In a robot's parallelogram, a link pivots between two cheeks at each end. One pin design must serve both ends. Distances count from the middle of the link.
- The cheeks have 55 mm bores and outer faces at ±115 mm. Their inner faces are at ±38 mm at one end of the link and ±88 mm at the other.
- The link turns on two tapered roller bearings, 50 × 72 × 15 mm. Their inner rings lie from 7 to 22 mm on either side, with 55 mm lip seals beyond.
- From the far side comes a sleeve, 55 mm outside and 50.08 mm inside, which presses on the far inner ring. Its floor is 97 mm from the middle and passes an M16 screw. A 0.5 mm shim on that floor sets the preload.
- Outside the near cheek there is room for 112 mm across.
- The load swings between 44 kN one way and 24 kN the other.
- 3,000 a year.

The wide pair of cheeks decides the size. With 22 kN carried at each cheek's middle, 101.5 mm out, and the bearings centred at 14.5 mm, the 50 mm journal bends with 22,000 × 87 / 12,270 = 156 MPa. That load reverses, so I choose 42CrMo4, turned from quenched and tempered bar.

The journal is 50.012 mm, a light press in the bearings, and runs on into the sleeve. At 22 mm from the middle it steps up to 54.96 mm. This shoulder backs the near bearing, and the thicker part carries the near seal's lip and slides into the near cheek's bore.

The shoulder's inner corner has a radius of 0.6 mm. The journal still bends there with 22,000 × 79.5 / 12,270 = 143 MPa, and a sharp corner would raise this three- to fourfold, enough for the reversing load to start a crack. The radius brings the factor down to about 2.7. It can't be larger, as the corner of the bearing's ring may be as small as 0.6 mm, and the ring would then ride on the radius and not seat on the shoulder. The load swings 34 kN either way about its mean, so the corner sees ±143 × 34 / 44 × 2.7 = ±298 MPa. Bar thick enough for the head has a tensile strength of at least 800 MPa, and a finely turned journal bears about 0.4 of that, ±320 MPa.

A head of 100 mm across and 8 mm thick stops against the cheek's face. The far end stands 96.5 mm from the middle, which leaves the shim's 0.5 mm. An M16 thread, 28 mm deep, lets one screw pull pin and sleeve together through both bearings.

The model, in build123d:

```python
"""Link pin."""

from dataclasses import dataclass
from math import acos, atan2, cos, degrees, hypot, pi, radians, sin, tan
from build123d import *

DRAFT = 1.5
SLIP = 0.04  # off a spigot or shaft that slides in
SHIM = 0.5  # nominal; chosen at assembly
SNUG = 0.012  # on a bearing's seat, k5
LEAD = 0.8  # lead-in chamfer
DRILL_POINT = 140
TAPER = 0.1  # ISO 1089 electrode taper, 1:10
PITCH = {5: 0.8, 6: 1, 8: 1.25, 10: 1.5, 12: 1.75, 14: 2, 16: 2, 20: 2.5, 24: 3}


def level(axis, at=0):
    """The plane across an axis; its sketch coordinates are the other two, in the order x, y, z."""
    return {"X": Plane.YZ.offset(at), "Y": Plane.XZ.offset(-at), "Z": Plane.XY.offset(at)}[axis]


def seat(way, at, point=(0, 0)):
    """The place at a point of such a plane, with its z along way ("+X", "-Y", ...)."""
    out = Vector(*(float(way[0] + "1") * (axis == way[1]) for axis in "XYZ"))
    plane = level(way[1], at)
    return Plane(plane.from_local_coords(point), x_dir=plane.x_dir, z_dir=out).location


def polar(radius, angle, centre=(0, 0)):
    return centre[0] + radius * cos(radians(angle)), centre[1] + radius * sin(radians(angle))


def arcs_of(circles, inset=0):
    """Centre, signed radius, start, middle and end of each arc of the outline that wraps the circles."""
    circles = [(u, v, r - inset) for u, v, r in circles]
    normals = [atan2(b[1] - a[1], b[0] - a[0]) - acos((a[2] - b[2]) / hypot(b[0] - a[0], b[1] - a[1]))
               for a, b in zip(circles, circles[1:] + circles[:1])]
    arcs = []
    for (u, v, r), start, end in zip(circles, normals[-1:] + normals[:-1], normals):
        turn = (end - start) % (2 * pi) if r > 0 else -((start - end) % (2 * pi))
        arcs.append(((u, v), r, *(polar(r, degrees(start + turn * f), (u, v)) for f in (0, 0.5, 1))))
    return arcs


def outline(circles, inset=0):
    """The sketch inside a belt round the circles (u, v, radius)."""
    if len(circles) == 1:
        return Pos(*circles[0][:2]) * Face(Wire.make_circle(circles[0][2] - inset))
    arcs, edges = arcs_of(circles, inset), []
    for arc, following in zip(arcs, arcs[1:] + arcs[:1]):
        edges += [Edge.make_three_point_arc(*arc[2:]), Edge.make_line(arc[4], following[2])]
    return Face(Wire(edges))


def slab(axis, circles, low, high, widest=None, edges=(0, 0), draft=DRAFT, inset=0):
    """An outline extruded along an axis, drafted both ways from its widest level, with radii on its low and high edges."""
    if widest is None:
        solid = Solid.extrude(level(axis, low) * outline(circles, inset), level(axis, high).origin - level(axis, low).origin)
    else:
        wires = [(level(axis, at) * outline(circles, inset + abs(at - widest) * tan(radians(draft)))).outer_wire()
                 for at in sorted({low, min(max(widest, low), high), high})]
        solid = Solid.make_loft(wires, ruled=True)
    for at, radius in zip((low, high), edges):
        if radius:
            solid = solid.fillet(radius, solid.edges().filter_by_position({"X": Axis.X, "Y": Axis.Y, "Z": Axis.Z}[axis], at - 0.01, at + 0.01))
    return solid


def turned(profile, place=Location()):
    """A profile (diameter, z, and a radius where the corner has one) revolved about the z of a place."""
    face = Face(Wire.make_polygon([(d / 2, 0, z) for d, z, *_ in profile]))
    for d, z, *radius in profile:
        if radius:
            face = face.fillet_2d(radius[0], [face.vertices().sort_by_distance((d / 2, 0, z))[0]])
    return Solid.revolve(place * face, 360, Axis.Z.located(place))


@dataclass(frozen=True)
class Feature:
    """A feature that is cut from the side "way", from the level "at" inward; "above" is the stock that may stand over that level."""
    kind: str
    name: str
    way: str
    at: float
    points: list = ((0, 0),)
    d: float = 0
    depth: float = 0
    above: float = 0
    inner: float = 0  # the cored hole in a bore, or the outer limit of a spigot or back face
    fit: bool = False
    through: bool = False
    shape: list = ()
    point: float = DRILL_POINT

    def seats(self, lift=0):
        return [seat(self.way, self.at, point) * Pos(0, 0, lift) for point in self.points]

    @property
    def drill(self):
        """Diameter and full depth of the drilled hole."""
        if self.kind == "tap":
            return round(self.d - PITCH[self.d] + 0.001, 1), self.depth + (0 if self.through else 3 * PITCH[self.d])
        if self.kind == "ream":
            return self.d - 0.3, self.depth + (0 if self.through else 1.5)
        return self.d, self.depth

    def solids(self):
        if self.kind in ("face", "pocket", "slit"):
            out = float(self.way[0] + "1")
            return [slab(self.way[1], self.shape, *sorted((self.at + out * self.above, self.at - out * self.depth)))]
        d, top, floor = self.d, self.above, -self.depth
        if self.kind == "spigot":
            profile = [(d - 2 * LEAD - 2 * top, top), (d, -LEAD), (d, floor), (self.inner, floor), (self.inner, top)]
        elif self.kind == "back":
            profile = [(d, 0), (d, floor), (self.inner, floor), (self.inner, 0)]
        elif self.kind == "taper":
            profile = [(0, 0), (d, 0), (d + TAPER * floor, floor), (0, floor)]
        elif self.kind in ("bore", "sink"):
            mouth = [(d + 2 * LEAD + 2 * top, top), (d, -LEAD)] if self.fit else [(d, top)]
            profile = [(0, top), *mouth, (d, floor), (0, floor)]
        else:
            core, deep = self.drill
            pilot = [(core, floor), (core, -deep)] if deep > self.depth else []
            point = 0 if self.through else core / 2 / tan(radians(self.point / 2))
            profile = [(0, top), (d, top), (d, floor), *pilot, (0, -deep - point)]
        return [turned(profile, place) for place in self.seats()]


def tapped(name, way, at, points, d, depth, **more):
    return Feature("tap", name, way, at, points, d, depth, **more)


def machine(features):
    for feature in features:
        add(feature.solids(), mode=Mode.SUBTRACT, clean=False)


def stepped(start, *steps, bore=(), lead=LEAD, plain_bore=False):
    """The profile of a turned piece from its steps (diameter, z where it ends), outside and in the bore; each free edge is chamfered."""
    def side(runs, out, beyond, lead):
        points, z = [], start
        for before, (d, end), after in zip([beyond, *(r[0] for r in runs)], runs, [*(r[0] for r in runs[1:]), beyond]):
            a, b = (min(lead, out * (d - other) / 4) if d else 0 for other in (before, after))
            points += [(d - 2 * out * a, z), (d, z + a)] if a > 0 else [(d, z)]
            points += [(d, end - b), (d - 2 * out * b, end)] if b > 0 else [(d, end)]
            z = end
        return points
    return side(steps, 1, 0, lead) + side(bore or [(0, steps[-1][1])], -1, 9999, 0 if plain_bore else lead)[::-1]


BEARINGS = {"6204": (20, 47, 14), "6008": (40, 68, 15), "6015": (75, 115, 20), "6832": (160, 200, 20), "NCF1840": (200, 250, 24),
            "32910": (50, 72, 15), "32012": (60, 95, 23)}  # bore, outside, width
PIVOT_Y = 115
PIVOT_BORE = 55
LINK_BEARING_Y = 7
LINK_JOURNAL, LINK_SEAT, LINK_BEARING_W = BEARINGS["32910"]
PIN_CAP_Y = PIVOT_Y + 8
SLEEVE_FLOOR = PIVOT_Y - 18  # the pin reaches into both cheeks of the wide pair
LINK_SHOULDER = LINK_BEARING_Y + LINK_BEARING_W
SHOULDER_R = 0.6  # in the shoulder's inner corner, against fatigue; the most that the bearing's ring allows
LINK_PIN = stepped(SHIM - SLEEVE_FLOOR, (LINK_JOURNAL + SNUG, LINK_SHOULDER), (PIVOT_BORE - SLIP, PIVOT_Y), (100, PIN_CAP_Y), lead=0.5)
LINK_PIN_CUTS = [tapped("draw screw", "-Z", SHIM - SLEEVE_FLOOR, [(0, 0)], 16, 28)]
profile = LINK_PIN
features = LINK_PIN_CUTS

with BuildPart() as piece:
    with BuildSketch(Plane.XZ):
        with BuildLine():
            Polyline([(d / 2, z) for d, z in profile], close=True)
        make_face()
    revolve(axis=Axis.Z)
    # The smaller of the two edges at the shoulder is its inner corner
    fillet(piece.edges().filter_by_position(Axis.Z, LINK_SHOULDER - 0.01, LINK_SHOULDER + 0.01).sort_by(SortBy.RADIUS)[0], SHOULDER_R)
    machine(features)

result = piece.part
```
